Cover for the controller's box inside a small boat, 50 a year.

- Datum: centre of the box. The box is 82 × 108 outside, corners R10.
- Four bosses with M3 inserts, 4 long, at x ±35, y ±48. They stand 2 above the rim.
- A sponge gasket, 3 thick, is stuck to this part and lies on the rim. It reaches 1.5 beyond the box all round and is to be squeezed to 2.
- Screws: M3 × 8, from above.
- A fitter must be able to see the board and its plugs without opening the box.
- Water may drip from above. It must not stand on the joint.
- The air inside can reach 60 °C.
- There is free room of at least 10 above and 5 round the box.

Seeing the board calls for a clear sheet, and a flat one is enough, because the bosses set the height. Acrylic is clear, cuts cleanly on the laser and keeps its shape at 60 °C.

The sheet is 3 mm thick. It lands on the four bosses, which stop it 2 mm above the rim, so the gasket gets the same squeeze however hard the screws are turned. An 8 mm screw then reaches 5 mm down, through the whole insert.

The outline is 85 × 111, which is 1.5 mm beyond the box on every side, with corners of R11.5 to match. The cover backs the gasket right to its edge, and drips fall past the joint.

Four 3.4 mm holes at the bosses are the only other feature, so the part is finished when it leaves the laser.

The part in build123d (millimetres):

```python
"""Box cover."""

from build123d import *

M3_CLEAR = 3.4
BOX_L = 82
BOX_W = 108
BOX_R = 10
BOX_SCREW_X = 35
BOX_SCREW_Y = 48
BOX_COVER_T = 3
BOX_EAVES = 1.5


def corners(x, y):
    return [(i * x, j * y) for i in (-1, 1) for j in (-1, 1)]


def box_outline(inset=0):
    with BuildSketch() as outline:
        RectangleRounded(BOX_L - 2 * inset, BOX_W - 2 * inset, BOX_R - inset)
    return outline.sketch


with BuildPart() as cover:
    extrude(box_outline(-BOX_EAVES), amount=BOX_COVER_T)
    with Locations(*corners(BOX_SCREW_X, BOX_SCREW_Y)):
        Hole(M3_CLEAR / 2)

result = cover.part
```
